Please design the one-sided arm for our small servo, the one that moves a rudder or a gripper through a single wire link.

The link is 0.9 mm wire. Users choose its distance from the axis between 7 and 12.5 mm, in four steps. The arm may reach 16 mm from the axis, and nothing may stand out on the far side beyond 4 mm.

The servo offers a spline with 20 serrations, 4.8 mm over the tips and 4.4 mm at the roots, 2.8 mm high, above a flat turret. A 1.7 x 5 mm tapping screw with a 3.2 mm head goes in along the axis. Stall torque is 150 N mm in either direction. The arm is pushed on by hand, and it must not rattle. Quantity: 1,000,000 a year.

Four 1 mm holes at a pitch of 1.78 mm, from 7.16 to 12.5 mm, give the four steps and leave 0.78 mm between them.

At the outer hole the link pulls with 150 / 12.5 = 12 N. The bending moment grows toward the hub, so the arm does too: it tapers from 4.6 mm at the axis to 3.2 mm at the tip, 1.3 mm thick. At the hub's edge it is 4.2 mm wide and sees 12 x 9.15 / 3.9 = 28 MPa. PA6 carries that, and moulding forms arm and serrations in one shot. The round tip ends at 14.4 mm.

The hub is 6.7 mm across, so it stays 3.35 mm from the axis on the far side. Its socket is 0.03 mm tight on the spline, against rattle, and 2.5 mm deep, so the hub's mouth stops 0.3 mm above the turret. The screw head sits in a shallow recess on the outer face.

CAD program (build123d, mm):

```python
"""Single horn."""

import math
from build123d import *

SPLINE_D, SPLINE_ROOT, SPLINE_TEETH = 4.8, 4.4, 20  # 4.8 mm micro servo spline
HORN_H = 4.29
HORN_T = 1.3
HORN_HUB_D = 6.7
HORN_RECESS_D, HORN_RECESS_DEPTH, HORN_SCREW_HOLE = 4.3, 0.7, 2
HORN_SOCKET_DEPTH, HORN_GRIP = 2.5, 0.03  # a push fit on the spline
LINK_HOLE, LINK_PITCH = 1, 1.78
DOUBLE_SPAN, DOUBLE_FIRST_HOLE = 28.8, 7.16
SINGLE_ROOT_W, SINGLE_TIP_W = 4.6, 3.2
UP = (Align.CENTER, Align.CENTER, Align.MIN)
DOWN = (Align.CENTER, Align.CENTER, Align.MAX)


def polar(radius, degrees):
    return radius * math.cos(math.radians(degrees)), radius * math.sin(math.radians(degrees))


def spline_outline(z, grip=0.0):
    """The output's serrations at height z; with grip, the socket of a horn."""
    step = 360 / SPLINE_TEETH
    tooth = [(SPLINE_ROOT, -0.5), (SPLINE_D, -0.14), (SPLINE_D, 0.14)]
    with BuildSketch(Plane.XY.offset(z)) as plan:
        Polygon([polar((d - grip) / 2, (k + share) * step) for k in range(SPLINE_TEETH) for d, share in tooth], align=None)
    return plan.sketch


def horn(plan):
    """A horn with the given arms: its face lies on z = 0, and its splined socket opens upward."""
    with BuildPart() as part:
        extrude(plan, amount=HORN_T)
        Cylinder(HORN_HUB_D / 2, HORN_H, align=UP)
        extrude(spline_outline(HORN_H, HORN_GRIP), amount=-HORN_SOCKET_DEPTH, mode=Mode.SUBTRACT)
        with Locations((0, 0, HORN_H)):
            Cone(SPLINE_ROOT / 2 - 0.05, SPLINE_D / 2 + 0.15, 0.4, align=DOWN, mode=Mode.SUBTRACT)
        Cylinder(HORN_RECESS_D / 2, HORN_RECESS_DEPTH, align=UP, mode=Mode.SUBTRACT)
        Hole(HORN_SCREW_HOLE / 2)
    return part.part


def link_holes(first, count, arms):
    return [polar(first + k * LINK_PITCH, arm * 360 / arms) for arm in range(arms) for k in range(count)]


tip = DOUBLE_SPAN / 2 - SINGLE_TIP_W / 2
with BuildSketch() as plan:
    Polygon((0, -SINGLE_ROOT_W / 2), (tip, -SINGLE_TIP_W / 2), (tip, SINGLE_TIP_W / 2), (0, SINGLE_ROOT_W / 2), align=None)
    with Locations((tip, 0)):
        Circle(SINGLE_TIP_W / 2)
    with Locations(link_holes(DOUBLE_FIRST_HOLE, 4, 1)):
        Circle(LINK_HOLE / 2, mode=Mode.SUBTRACT)

result = horn(plan.sketch)
```
